The camera of a racing quadcopter sits between two upright plates, and this part joins it to the left one. In side view, with x forward and z up from the floor, the plate has a window with corners at (49.2, 22), (57.5, 30.6), (65, 26), (69.2, 11.2), (55.6, 11.2) and (54.6, 17) mm, rounded by 3, 5, 7, 3.2, 2.2 and 6 mm.

The plate is 3 mm thick and its inner face is 11 mm from the centre plane. The camera is 19 mm wide, with an M2 thread 4.5 mm deep in its side at (57.3, 16). An M2 x 8 screw with a 3.8 mm head comes from outside.

Pilots slacken that screw, tilt the camera by hand and tighten it again; it must then stay put through vibration and knocks. They also want to slide the camera at least 5 mm forward. The part should push in without glue. Our printer can't run soft plastics. 400 a year.

Friction has to hold the tilt, so the part is soft: TPU, which damps vibration and grips when squeezed. It can't be printed here, so it is moulded.

A plug 3 mm deep fills the window and is 0.2 mm oversize all round, so it stays in by its own squeeze. On the inside a flange laps 1 mm over the window's edge and stops the plug from going through. The flange is 1.5 mm thick, just the gap between plate and camera (11 - 9.5), so the screw squeezes the soft part against the camera's side.

The screw runs in a 2.2 mm slot that starts at (57.3, 16) and rises forward for 6 mm. A second, shorter slot lies above it. At the slot's rear end a recess 4.4 mm across and 0.5 mm deep seats the screw head. From there the 8 mm screw crosses 4 mm and enters the camera by 4, short of the thread's end.

CAD program (CadQuery, mm):

```python
"""Left insert, lying on its side: x is forward, y is the height above the floor, and z runs inward from the plate's inner face."""

import math
import cadquery as cq

CAGE_T = 3
M2_HOLE = 2.2
CAGE_Y = 11
WINDOW = [(49.2, 22, 3), (57.5, 30.6, 5), (65, 26, 7), (69.2, 11.2, 3.2), (55.6, 11.2, 2.2), (54.6, 17, 6)]
INSERT_LIP, SQUEEZE, INSERT_SINK = 1, 0.2, 0.5  # squeeze: on each side of a soft press fit
CAMERA_X = 57.3
CAMERA_Z = 16
CAMERA_W = 19  # standard micro camera, M2 side threads
INSERT_FLANGE = CAGE_Y - CAMERA_W / 2
INSERT_SLOTS = [((CAMERA_X, CAMERA_Z), (62.8, 18.3)), ((57.2, 22.6), (60.8, 23.7))]


def outline(corners):
    """A closed wire through corners (x, y, radius), each rounded by its radius."""
    points = [cq.Vector(x, y, 0) for x, y, _ in corners]
    sketch = cq.Workplane("XY")
    for k, (p, (_, _, r)) in enumerate(zip(points, corners)):
        back, on = (points[k - 1] - p).normalized(), (points[(k + 1) % len(points)] - p).normalized()
        half = back.getAngle(on) / 2
        reach = r / math.tan(half)
        start, end = p + back * reach, p + on * reach
        middle = p + (back + on).normalized() * (r / math.sin(half) - r)
        sketch = sketch.lineTo(start.x, start.y) if k else sketch.moveTo(start.x, start.y)
        sketch = sketch.threePointArc((middle.x, middle.y), (end.x, end.y))
    return sketch.close()


def make_left_insert():
    """The plug fills the window; the flange lies between plate and camera."""
    plug = outline(WINDOW).offset2D(SQUEEZE).extrude(-CAGE_T)
    flange = outline(WINDOW).offset2D(INSERT_LIP).extrude(INSERT_FLANGE)
    body = plug.union(flange)
    for (ax, ay), (bx, by) in INSERT_SLOTS:
        slot = (
            cq.Workplane("XY")
            .moveTo((ax + bx) / 2, (ay + by) / 2)
            .slot2D(math.hypot(bx - ax, by - ay) + M2_HOLE, M2_HOLE, math.degrees(math.atan2(by - ay, bx - ax)))
            .extrude(2 * CAGE_T, both=True)
        )
        body = body.cut(slot)
    # for the ISO 4762 M2 head
    head = cq.Workplane("XY", origin=(CAMERA_X, CAMERA_Z, -CAGE_T)).circle(2.2).extrude(INSERT_SINK)
    return body.cut(head)


result = make_left_insert()
```
